Design the wall that closes each end of a drone's battery bay and also ties the two frame plates together. The plates' inner faces are 47 mm apart and the bay is 90 mm wide.

Take the wall's battery-side face, at mid-width, as datum. M3 screws come through both plates at 36 mm to either side, 9 mm behind that face. There is no room for a spanner or loose nuts once the plates are on. At the tail, a battery connector 35 mm wide fills the middle from 12 mm behind the face; the same wall must serve nose and tail.

Two rotors on one side lift 96 N together, and each end wall takes half of it, 48 N, as shear between the plates. The face toward the battery must be smooth. We need 400 a year, as light as is sensible.

The wall has to be a shear web with screw faces at top and bottom, which a bent sheet gives in one piece. I use 5052-H32, 1.21 mm thick, because it bends well on a 1.5 mm inside radius. It is laser cut first.

The flanges turn away from the battery, so its side stays smooth. They are 16 mm tabs at the screws only. A full-width flange, reaching 14 mm back, would hit the connector that begins at 12 mm. Each tab has a 4.2 mm hole for a clinch nut, so the screws can be driven from outside the plates.

Two 24 mm holes lighten the web. Beside a hole, 41.6 − 24 = 17.6 mm of height remains, and 48 N over 17.6 × 1.21 mm is only 2.3 MPa. The tabs are the weaker spot, as their screws sit 8.4 mm from the middle of the web's thickness. If one tab took all 48 N, it would bend under 48 × 8.4 = 403 N mm. On a section 16 mm wide and 1.21 mm thick that is 103 MPa, and 5052-H32 yields at 160 MPa or more. So the tabs hold, but they leave little room for a thinner sheet.

The part in OpenSCAD (millimetres):

```openscad
// End wall.

$fn = 96;
eps = 0.01;

PLATE_T = 1.52;
FRAME_IN = 23.5;
FRAME_OUT = FRAME_IN + PLATE_T;
CLINCH_HOLE = 4.2;
BATTERY = [84, 200, 80];
PAD_T = 2;
WELL_PLAY = 1;
WELL = [for (i = [0, 1]) BATTERY[i] + 2 * (WELL_PLAY + PAD_T)];
WALL_T = 1.21;
WALL_R = 1.5;
WALL_FLANGE = 14;
WALL_SCREW = 9;
WALL_HOLE = 24;
WALL_HOLE_PITCH = 38;
WALL_HIGH = FRAME_IN - WALL_R - WALL_T;  // half the web, up to where the flanges begin to bend

// End wall sizes
long = WELL[0];
flanges = [[-36, 16], [36, 16]];  // middle, length
screws = [-36, 36];
holes = 2;

module rounded_rectangle(size, r) {
    offset(r = r)
        square([size[0] - 2 * r, size[1] - 2 * r], center = true);
}

module wall_web() {
    difference() {
        rounded_rectangle([long, 2 * WALL_HIGH], 1);
        for (i = [0 : holes - 1])
            translate([(i - (holes - 1) / 2) * WALL_HOLE_PITCH, 0])
                circle(d = WALL_HOLE);
    }
}

// Both flanges with their bends, running slightly into the web
module flange_profile() {
    difference() {
        intersection() {
            translate([WALL_FLANGE, 0])
                difference() {
                    rounded_rectangle([2 * WALL_FLANGE, 2 * FRAME_IN], WALL_R + WALL_T);
                    rounded_rectangle([2 * (WALL_FLANGE - WALL_T), 2 * (FRAME_IN - WALL_T)], WALL_R);
                }
            square([2 * WALL_FLANGE, 2 * FRAME_OUT], center = true);
        }
        square([2 * WALL_FLANGE + 2 * eps, 2 * (WALL_HIGH - eps)], center = true);
    }
}

difference() {
    union() {
        rotate([90, 0, 90])
            linear_extrude(WALL_T)
                wall_web();
        for (flange = flanges)
            translate([0, flange[0], 0])
                rotate([90, 0, 0])
                    linear_extrude(flange[1], center = true)
                        flange_profile();
    }
    for (y = screws)
        translate([WALL_SCREW, y, 0])
            cylinder(d = CLINCH_HOLE, h = 2 * FRAME_OUT, center = true);
}
```
